This is the cymbal of a wind-up drummer, mounted above a small drum.

1. It sits loosely on a 2.0 mm post. Heights count from the drum's skin at the post's foot.
2. A knob 6.0 mm wide holds it down, with its underside at 8.2 mm.
3. A coil spring, 3.2 mm outside, pushes it up against the knob. The spring stands on a seat at 0.7 mm and is 7.2 mm long as fitted.
4. The drum is 25.6 mm in diameter. The cymbal should look about as wide, and its rim should lie nearer the drum than the knob does.
5. A brass stick tip, 5.7 mm wide, strikes it from above about twice a second. It must be free to rock and ring.
6. Bright metal, dry rooms, 30,000 a year.

A flat disc would sit up at the knob, 8 mm above the drum, with the spring in view. A cone solves both: its crown rises 4.1 mm above the rim, so the rim's top lies 4.1 mm above the skin and the upper part of the spring hides inside.

The crown is flat over 5.5 mm, which gives most of the 6.0 mm knob a seat. From there the cone widens to about 19 mm and runs into a flat rim, 25.2 mm across. The bends are rounded, which helps the sheet to draw.

The sheet is 0.3 mm DC01, and its thickness fixes the spring's length: 8.2 − 0.3 − 0.7 = 7.2 mm. The hole is 2.3 mm, which leaves 0.3 mm on the post for rocking. It is blanked, pressed to its cone in two draws, pierced and trimmed, then zinc plated to stay bright.

CAD program (CadQuery, mm):

```python
"""Cymbal. z runs up the post from the top of the rim, which lies 4.1 mm above the drum's skin."""

from math import atan2, cos, degrees, radians, sin, tan
import cadquery as cq

CYMBAL_D = 25.2
CYMBAL_T = 0.3
CONE_D, CONE_TOP_D, CONE_H = 19.2, 6.4, 4.1
POST_D = 2.0
CYMBAL_HOLE_D = POST_D + 0.3
FOOT_R, SHOULDER_R = 1.2, 1.5  # bends of the upper face at the cone's foot and top


def polar(r, angle, about=(0, 0)):
    return about[0] + r * cos(radians(angle)), about[1] + r * sin(radians(angle))


slope = degrees(atan2(CONE_H, (CONE_D - CONE_TOP_D) / 2))
bend = tan(radians(slope / 2))

# centres of the bends, shared by both faces of the sheet
foot = (CONE_D / 2 + FOOT_R * bend, FOOT_R)
shoulder = (CONE_TOP_D / 2 - SHOULDER_R * bend, CONE_H - SHOULDER_R)

# half section (radius, height), revolved about z
result = (
    cq.Workplane("XZ")
    .moveTo(CYMBAL_HOLE_D / 2, CONE_H)
    .lineTo(shoulder[0], CONE_H)
    .tangentArcPoint(polar(SHOULDER_R, 90 - slope, shoulder), relative=False)
    .lineTo(*polar(FOOT_R, -90 - slope, foot))
    .tangentArcPoint((foot[0], 0), relative=False)
    .lineTo(CYMBAL_D / 2, 0)
    .lineTo(CYMBAL_D / 2, -CYMBAL_T)
    .lineTo(foot[0], -CYMBAL_T)
    .tangentArcPoint(polar(FOOT_R + CYMBAL_T, -90 - slope, foot), relative=False)
    .lineTo(*polar(SHOULDER_R - CYMBAL_T, 90 - slope, shoulder))
    .tangentArcPoint((shoulder[0], CONE_H - CYMBAL_T), relative=False)
    .lineTo(CYMBAL_HOLE_D / 2, CONE_H - CYMBAL_T)
    .close()
    .revolve(360, (0, 0, 0), (0, 1, 0))
)
```
